- Two of these on the tail of a floor robot take 24 V, 0.65 A from a dock's sprung pins, one each side of the centreline.
- Datum: the robot's vertical axis, and a level 69.8 mm above the floor.
- The pin meets the strip 45 mm from the centreline. Docking is inexact, so the contact should reach well to both sides.
- The plastic wall behind it is round, 156.1 mm in radius and 2.8 mm thick. The free band runs from 15 to 76 mm off the centreline and 5 mm up and down.
- Two slots pass through the wall parallel to the robot's long axis, centred 20.4 and 69.6 mm off the centreline. Each is 1.06 mm wide and 3.3 mm high.
- A lead is soldered on inside the wall.
- Glue between face and wall holds the strip; the slots only locate it.
- Pins rub at every docking; damp mopping air.
- Yearly need: 120,000.

Pins that rub and a lead that is soldered call for a metal that conducts, bends and takes plating. I blank the strip from 0.76 mm brass, which passes the 1.06 mm slots, and nickel plate it against damp and wear.

The face is 6 mm high and spans 20 to 70 mm off the centreline, so a pin may land almost 25 mm to either side. It is curved to the wall and has round ends. Tumbling breaks the cut edges before plating, so the pins slide on easily.

A 3 mm wide tab at each end goes through a slot. The wall is curved but the slots are parallel, so one tab is folded by 98 degrees and the other by 64. The strip then pushes straight in. The slots' sharp edges lie only 0.15 mm from the tabs, so the bends must be tight: with an inside radius of 0.75 mm, the end nearer the centreline stops about 0.35 mm off the wall. I fold to 0.3 mm. The slot's edge then stands 0.31 mm above the bend's centre, where the bend has room for 0.26 mm, so that end stays about 0.05 mm off, which the glue fills. Half-hard C260 brass takes such a fold across its grain, so the strip is blanked along the grain, and folded before plating. The tabs end about 2.8 to 3.5 mm inside the wall, enough for solder. The shape is the same above and below its middle, so one tool serves both sides.

The part in CadQuery (millimetres):

```python
"""Charging strip."""

import math
import cadquery as cq

DRAFT = 0.7
SLOPE = math.tan(math.radians(DRAFT))
SHELL_R = 156
RIM = 76
STRIP_Z, STRIP_H, STRIP_T, STRIP_X, TAB_W, TAB_L = 69.8, 6, 0.76, (20, 70), 3, 6


def polar(r, angle, about=(0, 0)):
    return about[0] + r * math.cos(math.radians(angle)), about[1] + r * math.sin(math.radians(angle))


def lean(z, base):
    """How far a drafted wall has leant at z."""
    return SLOPE * (z - base)


STRIP_R = SHELL_R + lean(RIM, STRIP_Z - STRIP_H / 2)
STRIP_BEND = 0.3  # inside; a wider bend rides on the slots' edges and holds the strip off the wall


def strip_bends():
    """Centre and bearing of the two bends between the strip's face and its tabs."""
    xs = STRIP_X[0] + STRIP_T + STRIP_BEND, STRIP_X[1] - STRIP_T - STRIP_BEND
    return [((x, math.sqrt((STRIP_R - STRIP_BEND) ** 2 - x * x)), math.degrees(math.asin(x / (STRIP_R - STRIP_BEND)))) for x in xs]


def make_charging_strip():
    """Built in its place on the left of the tail, z = 0 at its middle."""
    (near, a), (far, b) = strip_bends()
    inner, outer = [
        [
            (near[0] - r, near[1] - TAB_L),
            (near[0] - r, near[1]),
            polar(r, 135 - a / 2, near),
            polar(r, 90 - a, near),
            polar(STRIP_R - STRIP_BEND + r, 90 - (a + b) / 2),
            polar(r, 90 - b, far),
            polar(r, 45 - b / 2, far),
            (far[0] + r, far[1]),
            (far[0] + r, far[1] - TAB_L),
        ]
        for r in (STRIP_BEND, STRIP_BEND + STRIP_T)
    ]
    strip = (
        cq.Workplane("XY")
        .moveTo(*inner[0])
        .lineTo(*inner[1])
        .threePointArc(inner[2], inner[3])
        .threePointArc(inner[4], inner[5])
        .threePointArc(inner[6], inner[7])
        .lineTo(*inner[8])
        .lineTo(*outer[8])
        .lineTo(*outer[7])
        .threePointArc(outer[6], outer[5])
        .threePointArc(outer[4], outer[3])
        .threePointArc(outer[2], outer[1])
        .lineTo(*outer[0])
        .close()
        .extrude(STRIP_H / 2, both=True)
    )

    # full height with rounded ends across the face, TAB_W at the tabs
    chord = math.dist(near, far) * STRIP_R / (STRIP_R - STRIP_BEND)
    envelope = (
        cq.Workplane("XY", origin=(0, STRIP_R - 3.2, 0))
        .box(chord + 0.8, 170 - (STRIP_R - 3.2), STRIP_H, centered=(True, False, True))
        .edges("|Y")
        .fillet(STRIP_H / 2 - 0.1)
        .rotate((0, 0, 0), (0, 0, 1), -(a + b) / 2)
        .union(cq.Workplane("XY").box(200, 400, TAB_W))
    )
    return strip.intersect(envelope, clean=True)


result = make_charging_strip()
```
